Each channel of our eight-channel pipette has one piston, so we need 24,000 a year. A 25 mm stroke must displace 12.5 µl within 2%. The smallest dose is 0.5 µl, and the drive moves in steps of 0.025 mm.

Take heights from the cylinder's top face. The piston hangs in a 1.0 mm hole through a plate whose upper face travels from 8.5 to 38.5 mm above it. A gap of 1.8 mm over that face holds its upper end and a 1.5 mm rubber pad, which should be squeezed by 0.3 mm. Neighbouring pistons are 4.2 mm away.

Below, the piston runs through a greased O-ring, 0.74 mm inside with a 1.02 mm cord, in a seat 2.5 mm across and 1.2 mm deep. It must never leave that ring. The bore beneath is 1.0 mm wide and ends 34 mm down. Drag is about 0.6 N per piston. The unit works at 15 to 35 °C and is not autoclaved, as it holds cells and electronics. Water and ethanol vapour can reach the piston.

Volume sets the diameter: 0.8 mm has 0.503 mm², and 25 mm of stroke gives 12.57 µl. One drive step is then 0.013 µl, 2.5% of the smallest dose. An error of 0.008 mm on the diameter would already use up the 2%, so the shank is ground and then polished for the O-ring.

The length under the head is 42 mm. At the top of the travel the tip is still 3.5 mm inside the cylinder, past the 1.2 mm seat; at the bottom it stops 0.5 mm short of the bore's end.

Such a thin rod could buckle. With 35 mm free, pinned at both ends, it holds π² x 193,000 x 0.020 / 35² = 31 N, against 0.6 N of drag.

Stainless 316 stands both vapours. At 24,000 a year the head is cold formed from wire: 1.5 mm across, to bear round the 1.0 mm hole, and 0.6 mm high, which leaves the pad 1.2 mm. The last 0.6 mm tapers to 0.6 mm, to lead into the O-ring. That is narrower than the loose ring's 0.74 mm, but the 2.5 mm seat closes the ring to 2.5 - 2 x 1.02 = 0.46 mm or less. A sharp edge on the tip would thus be at least 0.14 mm too wide and could cut the ring, so the edge is rounded to a radius of 0.2 mm and polished. That leaves a flat end only 0.26 mm across, and the ring is spread by the round.

CAD program (CadQuery, mm):

```python
"""Piston, head up; z = 0 is the head's underside, which rests on the plate's upper face."""

import cadquery as cq

PISTON_D = 0.8
PISTON_TIP = 0.6
PISTON_LEAD = 0.6
PISTON_ROUND = 0.2  # on the tip's edge, polished, so that it doesn't cut the O-ring
PISTON_LENGTH = 42
PISTON_HEAD = 1.5
PISTON_HEAD_H = 0.6


def turned(*profile):
    """A round piece from its half section (diameter, z)."""
    return (
        cq.Workplane("XZ")
        .polyline([(d / 2, z) for d, z in profile])
        .close()
        .revolve(360, (0, 0, 0), (0, 1, 0))
    )


result = turned(
    (0, PISTON_HEAD_H),
    (PISTON_HEAD, PISTON_HEAD_H),
    (PISTON_HEAD, 0),
    (PISTON_D, 0),
    (PISTON_D, PISTON_LEAD - PISTON_LENGTH),
    (PISTON_TIP, -PISTON_LENGTH),
    (0, -PISTON_LENGTH),
).faces("<Z").edges().fillet(PISTON_ROUND)
```
